Design the contact housing of a C21 mains connector. Depths are from the centre of its front face, earth side up.

- Inlet: nose 28 x 20 mm within 0.5 mm, with 7 mm chamfers on both upper corners, entering 20 mm. Blades are 2 mm thick: two 5 mm wide at 6.5 mm either side and 4 mm below centre, one 6 mm wide 4 mm above.
- Three spring contacts, loaded from behind: box 10.6 x 5.6 mm from 20 to 24 mm, leaves 5.8 mm wide forward to 4.6 mm, lips 2.5 mm apart. They must float slightly, and not follow a withdrawn blade.
- Covers close the cavities at 32 mm, with pegs 11.18 x 6.18 mm, corner radius 1.5 mm.
- A hard moulding, 28.8 x 20.6 mm outside, locks round the part from 26.5 mm back. A soft one, 32.4 x 24 mm, locks on from 21.5 mm.

Cable pull 133 N; blades at up to 155 °C, as a C21 must bear; 250 V; flame-retardant; 50,000 a year.

Hot blades and a loaded neck call for a glass-filled V0 plastic, injection moulded with 0.5° draft. PBT with 30% glass is good for only about 140 °C in long use, 15 °C short of the blades. So the part is in PPS with 40% glass, which is V0 and good for 200 °C, 45 °C above them. The model has the finished sizes; the mould is cut larger for the shrinkage of PPS, and runs at about 140 °C, so that the plastic crystallises fully and doesn't shrink later on hot blades. PPS tracks sooner than PBT, but the live slots are 5.1 mm from the earth's, and 250 V asks for 4 mm on such a plastic even under conductive dirt.

The 3 mm face has slots 2.9 mm high that narrow to 2.5 mm and steer each blade between the lips. The cavities are 11.1 x 6.1 mm at the rear, so the pegs press by 0.08 mm and the boxes keep about 0.15 mm of float a side. Two ribs in each, with their rear faces at 19.8 mm, stop the box when a blade is pulled out.

The soft moulding closes round a 29 x 21 mm flange and two grooves 1.2 mm deep in front of it. Behind it the neck, 26.4 x 18.2 mm, has two grooves 0.9 mm deep for the hard one. The neck's side walls are only 1.1 mm, but the hard moulding backs them.

The corners beside the earth cavity would be thick, so a 3.6 mm hole cores out each. The mould parts at the flange, and slides form the grooves and the 0.2 mm dimple under the nose.

The model, in FreeCAD:

```python
"""Nose, in PPS with 40% glass. Sizes are the finished part's; the mould is cut larger for shrinkage."""

import FreeCAD as App
import Part
from FreeCAD import Vector
from math import radians, sin, sqrt, tan

HARD_DRAFT = 0.5
PLAY = 0.2
POLE_PITCH, EARTH_OFFSET = 13, 8
BLADE_W = 5
EARTH_W = 6
KEY_GROOVE = 1.2
STRIP = 0.8
BOX_Y = 20
FOLD_R = 2 * STRIP
LEAF_W = 5.8
BOX_W, BOX_H = LEAF_W + 2 * (FOLD_R + STRIP), 2 * FOLD_R + 3 * STRIP
NOSE_W = 28
NOSE_H = 20
NOSE_R = 3.5
NOSE_CHAMFER = 7
FACE_R = 0.6
SLOT_EXTRA, SLOT_H = 1.6, 2.9
SLOT_LEAD = 4  # degrees: each slot narrows inward and steers its blade between the lips
DIMPLE_D, DIMPLE_DEPTH, DIMPLE_Y = 2.2, 0.2, 17.5
FACE_T, FLANGE_W, FLANGE_H, FLANGE_R, FLANGE_Y, FLANGE_END = 3, 29, 21, 2, 23, 26.5
NOSE_KEY_Y, NOSE_END = FLANGE_Y - KEY_GROOVE, 32
NECK_W, NECK_H, NECK_R, NECK_GROOVE, NECK_GROOVE_L = 26.4, 18.2, 2, 0.9, 2
FLOAT, CAVITY_R, STOP_W, STOP_H = 0.25, 1.5, 1.6, 1.4  # a contact floats in its cavity and follows its blade; the walls back the lips
CAVITY_W, CAVITY_H = BOX_W + 2 * FLOAT, BOX_H + 2 * FLOAT
DOWEL_X, DOWEL_Z, DOWEL_D = 9.3, 2.6, 3.6
LEFT = Vector(-POLE_PITCH / 2, 0, -EARTH_OFFSET / 2)
RIGHT = Vector(POLE_PITCH / 2, 0, -EARTH_OFFSET / 2)
EARTH = Vector(0, 0, EARTH_OFFSET / 2)
POLES = [LEFT, RIGHT, EARTH]
WIDTHS = [BLADE_W, BLADE_W, EARTH_W]


def rounded(w, h, r, y):
    """A rectangle with rounded corners, square to the nose's axis at y."""
    return outline([(w / 2, -h / 2), (w / 2, h / 2)], r, y)


def outline(half, r, y):
    """A wire with rounded corners at y, from the corners of its right half."""
    corners = half + [(-x, z) for x, z in half[::-1]]
    points = [Vector(x, y, z) for x, z in corners]
    arcs = []
    for i, p in enumerate(points):
        a = (points[i - 1] - p).normalize()
        b = (points[(i + 1) % len(points)] - p).normalize()
        angle = a.getAngle(b) / 2
        start = p + a * (r / tan(angle))
        middle = p + (a + b).normalize() * (r / sin(angle) - r)
        end = p + b * (r / tan(angle))
        arcs.append((start, middle, end))
    edges = []
    for i, (start, middle, end) in enumerate(arcs):
        edges.append(Part.Arc(start, middle, end).toShape())
        edges.append(Part.LineSegment(end, arcs[(i + 1) % len(arcs)][0]).toShape())
    return Part.Wire(edges)


def rounded_prism(w, h, r, y, y_end):
    """A rounded rectangle at y, drawn to y_end with the mould's draft."""
    inset = abs(y_end - y) * tan(radians(HARD_DRAFT))
    end = rounded(w - 2 * inset, h - 2 * inset, r - inset, y_end)
    return Part.makeLoft([rounded(w, h, r, y), end], True, True)


def tapered_block(w, h, length, taper):
    """A block along y from the origin, narrowing on all four sides."""
    x, z = w / 2, h / 2
    inset = length * tan(radians(taper))
    x2, z2 = x - inset, z - inset
    return Part.makeWedge(-x, 0, -z, -z2, -x2, x, length, z, z2, x2)


def centred_box(w, l, h, centre):
    return Part.makeBox(w, l, h, centre - Vector(w / 2, l / 2, h / 2))


def nose_form():
    w, h, c = NOSE_W / 2, NOSE_H / 2, NOSE_CHAMFER
    base = outline([(w, -h), (w, h - c), (w - c, h)], NOSE_R, FLANGE_Y)
    inset = FLANGE_Y * tan(radians(HARD_DRAFT))
    w, h, c = w - inset, h - inset, c - (2 - sqrt(2)) * inset
    face = outline([(w, -h), (w, h - c), (w - c, h)], NOSE_R - inset, 0)
    form = Part.makeLoft([base, face], True, True)
    form = form.makeFillet(FACE_R, [e for e in form.Edges if e.BoundBox.YMax < 0.01])
    # the body locks round this flange
    flange = Part.Face(rounded(FLANGE_W, FLANGE_H, FLANGE_R, FLANGE_Y)).extrude(
        Vector(0, FLANGE_END - FLANGE_Y, 0)
    )
    # and into these grooves
    key_grooves = [
        centred_box(
            FLANGE_W,
            KEY_GROOVE,
            2 * KEY_GROOVE,
            Vector(0, NOSE_KEY_Y + KEY_GROOVE / 2, s * NOSE_H / 2),
        )
        for s in (1, -1)
    ]
    # the inner mould locks round this grooved neck
    neck = rounded_prism(NECK_W, NECK_H, NECK_R, FLANGE_END, NOSE_END)
    neck_grooves = [
        centred_box(
            FLANGE_W,
            NECK_GROOVE_L,
            2 * NECK_GROOVE,
            Vector(0, FLANGE_END + NECK_GROOVE_L / 2, s * NECK_H / 2),
        )
        for s in (1, -1)
    ]
    return form.fuse(flange).cut(key_grooves).fuse(neck).cut(neck_grooves)


def dowels():
    """The coring of the nose's thick corners, which the inner mould fills."""
    length = NOSE_END - FACE_T
    r = DOWEL_D / 2
    r_end = r - length * tan(radians(HARD_DRAFT))
    return [
        Part.makeCone(r, r_end, length, Vector(x, NOSE_END, DOWEL_Z), Vector(0, -1, 0))
        for x in (DOWEL_X, -DOWEL_X)
    ]


# two ribs stop the contact's box when the blade is pulled out
rib_draft = 2 * BOX_Y * tan(radians(HARD_DRAFT))
rib = tapered_block(2 * STOP_H + rib_draft, STOP_W + rib_draft, BOX_Y, HARD_DRAFT)
ribs = [rib.translated(Vector(x, -PLAY, 0)) for x in (-CAVITY_W / 2, CAVITY_W / 2)]
cavity = rounded_prism(CAVITY_W, CAVITY_H, CAVITY_R, NOSE_END, FACE_T).cut(ribs)

nose = nose_form().cut(dowels())
for pole, width in zip(POLES, WIDTHS):
    slot = tapered_block(width + SLOT_EXTRA, SLOT_H, FACE_T, SLOT_LEAD).translated(pole)
    nose = nose.cut(slot).cut(cavity.translated(pole))

dimple_z = (FLANGE_Y - DIMPLE_Y) * tan(radians(HARD_DRAFT)) - NOSE_H / 2
dimple = Part.makeCylinder(
    DIMPLE_D / 2, 2 * DIMPLE_DEPTH, Vector(0, DIMPLE_Y, dimple_z - DIMPLE_DEPTH)
)

result = nose.cut(dimple).removeSplitter()
Part.show(result)
```
